- Front door of a kerbside mailbox, pulled out and down by a carrier in a vehicle, often gloved.
- Datum: the hinge pin, along the door's bottom edge. Knuckles have a 3.2 mm radius.
- The panel's face is 3.2 behind the pin. Its opening is 283 wide and reaches 165 up; a magnet strip 1.5 thick lies from 165 to 178.
- Side walls are 310.7 apart. The roof is 188.6 above the pin, and both reach about 58 forward of it up there.
- On its back: a hinge leaf 279 × 25 × 1.5 mm, and a mail pocket 258 wide from 28 to 158 up, both welded.
- Weight and magnet resist opening with 3.5 N m; the hand may need 22 N at most.
- Takes knocks, prying and 150 N at its free edge when open. Turns 100°.
- Rain and salt. Yearly need: 1,500.

At 22 N the hand must pull at least 3.5 / 22 = 0.159 m above the pin, so the grip belongs at the very top. The sheet's upper edge is bent forward and down into a full-width lip. The lip's lower edge is at 163 mm, which gives 21.4 N at worst. Behind it are 20 mm for gloved fingers.

The door is 305 mm wide and ends 184 above the pin. That leaves 2.8 mm to each wall and 4.6 to the roof, and laps the opening by 11 at the sides and 19 at the top, over the magnet. The lower edge is 4.2 above the pin, clear of the knuckles.

It is 3.4 mm galvanised steel, since this face takes the knocks, laser cut and bent twice. A lip from the same sheet needs no handle, screws or holes. The lip's corners are rounded to 9 mm for the hand, the bottom ones to 6. It is powder coated after welding.

CAD program (CadQuery, mm):

```python
"""Delivery door."""

import cadquery as cq

T10 = 3.4
KNUCKLE_R = 3.2
KNUCKLE_GAP = 1
LEAF_T = 1.5
DOOR_W, DOOR_LOW, DOOR_TOP, DOOR_R = 305, KNUCKLE_R + KNUCKLE_GAP, 184, 6
DOOR_BACK = KNUCKLE_R - LEAF_T
LIP_OUT, LIP_H, LIP_R = 27, 21, 9
DOOR_FRONT = DOOR_BACK - LIP_OUT

# the section of the bent sheet, with an inside radius of T10
door = (
    cq.Workplane("YZ", origin=(-DOOR_W / 2, 0, 0))
    .moveTo(DOOR_BACK, DOOR_LOW)
    .lineTo(DOOR_BACK, DOOR_TOP - 2 * T10)
    .tangentArcPoint((-2 * T10, 2 * T10))
    .lineTo(DOOR_FRONT + 2 * T10, DOOR_TOP)
    .tangentArcPoint((-2 * T10, -2 * T10))
    .lineTo(DOOR_FRONT, DOOR_TOP - LIP_H)
    .lineTo(DOOR_FRONT + T10, DOOR_TOP - LIP_H)
    .lineTo(DOOR_FRONT + T10, DOOR_TOP - 2 * T10)
    .tangentArcPoint((T10, T10))
    .lineTo(DOOR_BACK - 2 * T10, DOOR_TOP - T10)
    .tangentArcPoint((T10, -T10))
    .lineTo(DOOR_BACK - T10, DOOR_LOW)
    .close()
    .extrude(DOOR_W)
)

# the corners of the lip and of the door's low end
door = door.edges("|Y").filter(lambda e: abs(e.Center().z - (DOOR_TOP - LIP_H)) < 0.01).fillet(LIP_R)
door = door.edges("|Y and <Z").fillet(DOOR_R)

result = door
```
